A vertical spindle shaft turns a wafer chuck at 8,000 rpm with up to 0.15 N m, and carries its vacuum from the top to an open chamber at its foot, through a passage of at least 2 mm. Heights are from the motor casing's lower face; the chamber's floor is at −43.5. On it sit a bearing 8 × 22 × 7 from −4 to 3, a bonded rotor of 14 bore from 18 to 47, and a bearing 10 × 26 × 8 from 55.6 to 63.6. Seals run on 8 mm between −32 and −25, and on 10 mm between 72 and 79. An encoder disc of 8 bore has its set screw at −19.5. A pull-off slinger grips by an O-ring centred at 83. The chuck rests at 92; above that its bore is 8 for 19.5, then 7.5 for 1 more, and below it an 8.5 slot, 6 high, takes the drive. An O-ring in the chuck's bore, centred at 108.5, seals the vacuum on the shaft. Acetone and resist may run through. 200 a year.

Seal lips need a hard, smooth journal and solvent must not rust it, so I choose 17-4PH, hardened, with every seat ground between centres. That keeps both bearings and the chuck's nose on one axis.

Torque stress is only about 1 MPa, so the bearings and rotor set the diameters. The shaft steps up from both ends to a 17 collar above the rotor. Rotor and lower bearing go on from below, the upper bearing from above.

The 147 length is gun drilled at 3, which a rod can clean from the top. The nose is 7.99 across for a close fit in the chuck. Below it, two flats 8.4 apart take the drive.

A groove for a circlip holds the lower bearing. A shallow one, 0.2 deep, lets the slinger's O-ring click in and still pull off. A small flat stops the encoder's set screw from marking the journal. Both ends have lead-ins 1.5 long.

The part in CadQuery (millimetres):

```python
"""Shaft."""

import math
import cadquery as cq

BREAK = 0.5  # chamfer on machined edges
RELIEF_W, RELIEF_DEPTH = 1.5, 0.2  # at the shoulders of seats
PLATE_T = 8
MOTOR_L = 59
PILOT_TOP = MOTOR_L + PLATE_T
BOSS_H = 12.5
STATOR_L = 25
STATOR_Z = 20
ROTOR_BORE = 14
ROTOR_OVER = 2
BOND = 0.04  # play of a bonded seat
SEAT_GRIP = 0.005  # ISO 286 k5, under the bearings' inner rings
UPPER_BEARING, LOWER_BEARING = (10, 26, 8, 15.1), (8, 22, 7, 12.5)  # ISO 15 sizes 6000 and 608: bore, outside, width, inner ring
WAVE_H = 1.4
POCKET_Z = PILOT_TOP - 2
UPPER_Z = POCKET_Z - WAVE_H - UPPER_BEARING[2]
CAP_T = 8
CAP_SPIGOT_H = 3
LOWER_Z = CAP_SPIGOT_H - LOWER_BEARING[2]
CLIP_GROOVE_D = 7.6
CLIP_GROOVE_W = 0.9
READER_Z = -CAP_T - 2
READER_H = 10
DISC_SCREW_DROP = 4.5
DISC_Z = READER_Z - READER_H / 2
SHAFT_FOOT_Z, SHAFT_BORE, SHAFT_RELIEF = -35, 3, 0.02
SHAFT_SHOULDERS = (11, 17, 13)  # for the lower bearing, the rotor and the upper bearing
SHAFT_LEAD_L, CENTRE_D, CENTRE_ANGLE = 1.5, 4.5, 60  # lead-ins for the lip seal and the chuck's O-ring, centres for grinding
SCREW_FLAT_R, SCREW_FLAT_L = 3.7, 6
NOSE_D, NOSE_PLAY, NOSE_Z, NOSE_L = 8, 0.01, 92, 20
DRIVE_AF = 8.4
DRIVE_H = 6
DRIVE_RUN_OUT = 3
SLINGER_H = 5
MOTOR_TOP, STATOR_TOP = PILOT_TOP + BOSS_H, STATOR_Z + STATOR_L
SLINGER_Z = MOTOR_TOP + 1
SHAFT_STEPS = {
    "journal": (LOWER_BEARING[0] - SHAFT_RELIEF, LOWER_Z - CLIP_GROOVE_W),
    "circlip groove": (CLIP_GROOVE_D, LOWER_Z),
    "lower seat": (LOWER_BEARING[0] + SEAT_GRIP, CAP_SPIGOT_H),
    "lower shoulder": (SHAFT_SHOULDERS[0], STATOR_Z - ROTOR_OVER - 2),
    "rotor seat": (ROTOR_BORE - BOND, STATOR_TOP + ROTOR_OVER),
    "collar": (SHAFT_SHOULDERS[1], STATOR_TOP + ROTOR_OVER + 3),
    "upper shoulder": (SHAFT_SHOULDERS[2], UPPER_Z),
    "upper seat": (UPPER_BEARING[0] + SEAT_GRIP, UPPER_Z + UPPER_BEARING[2]),
    "slinger seat": (UPPER_BEARING[0] - SHAFT_RELIEF, NOSE_Z),
    "nose": (NOSE_D - NOSE_PLAY, NOSE_Z + NOSE_L),
}
SHAFT_STARTS = dict(zip(SHAFT_STEPS, [SHAFT_FOOT_Z, *(top for _, top in SHAFT_STEPS.values())]))
SHAFT_RELIEFS = {
    **{seat: SHAFT_STEPS[seat][1] - RELIEF_W for seat in ("lower seat", "rotor seat")},
    **{seat: SHAFT_STARTS[seat] for seat in ("upper seat", "nose")},
    "slinger seat": SLINGER_Z + (SLINGER_H - RELIEF_W) / 2,
}


def rims(part, d):
    """A turned part's circular edges of one diameter, from the lowest up."""
    edges = part.edges("%CIRCLE").vals()
    return sorted((edge for edge in edges if math.isclose(edge.radius(), d / 2)), key=lambda edge: edge.Center().z)


outline = [(d / 2, z) for name, (d, top) in SHAFT_STEPS.items() for z in (SHAFT_STARTS[name], top)]
shaft = (
    cq.Workplane("XZ")
    .polyline([(0, SHAFT_FOOT_Z), *outline, (0, NOSE_Z + NOSE_L)])
    .close()
    .revolve(360, (0, 0, 0), (0, 1, 0))
)
shaft = shaft.newObject([rims(shaft, ROTOR_BORE - BOND)[0], *rims(shaft, SHAFT_SHOULDERS[1])]).chamfer(BREAK)

for (r, z), lead in ((outline[0], SHAFT_LEAD_L), (outline[-1], -SHAFT_LEAD_L)):
    shaft = shaft.cut(
        cq.Workplane("XZ")
        .polyline([(r - BREAK, z), (r, z), (r, z + lead)])
        .close()
        .revolve(360, (0, 0, 0), (0, 1, 0))
    )

for seat, z in SHAFT_RELIEFS.items():
    r = SHAFT_STEPS[seat][0] / 2
    shaft = shaft.cut(cq.Workplane(origin=(0, 0, z)).circle(r).circle(r - RELIEF_DEPTH).extrude(RELIEF_W))

for end in (">Z", "<Z"):
    shaft = shaft.faces(end).workplane(origin=(0, 0, 0)).cskHole(SHAFT_BORE, CENTRE_D, CENTRE_ANGLE)

# drive flats
shaft = shaft.cut(
    cq.Workplane("YZ", origin=(0, 0, NOSE_Z))
    .rarray(DRIVE_AF + 2 * DRIVE_RUN_OUT, 1, 2, 1)
    .slot2D(2 * DRIVE_H + 2 * DRIVE_RUN_OUT, 2 * DRIVE_RUN_OUT, 90)
    .extrude(NOSE_D, both=True)
)

# flat for the encoder's set screw
shaft = shaft.cut(
    cq.Workplane(origin=(SCREW_FLAT_R + NOSE_D / 2, 0, DISC_Z - DISC_SCREW_DROP)).box(NOSE_D, NOSE_D, SCREW_FLAT_L)
)

result = shaft
```
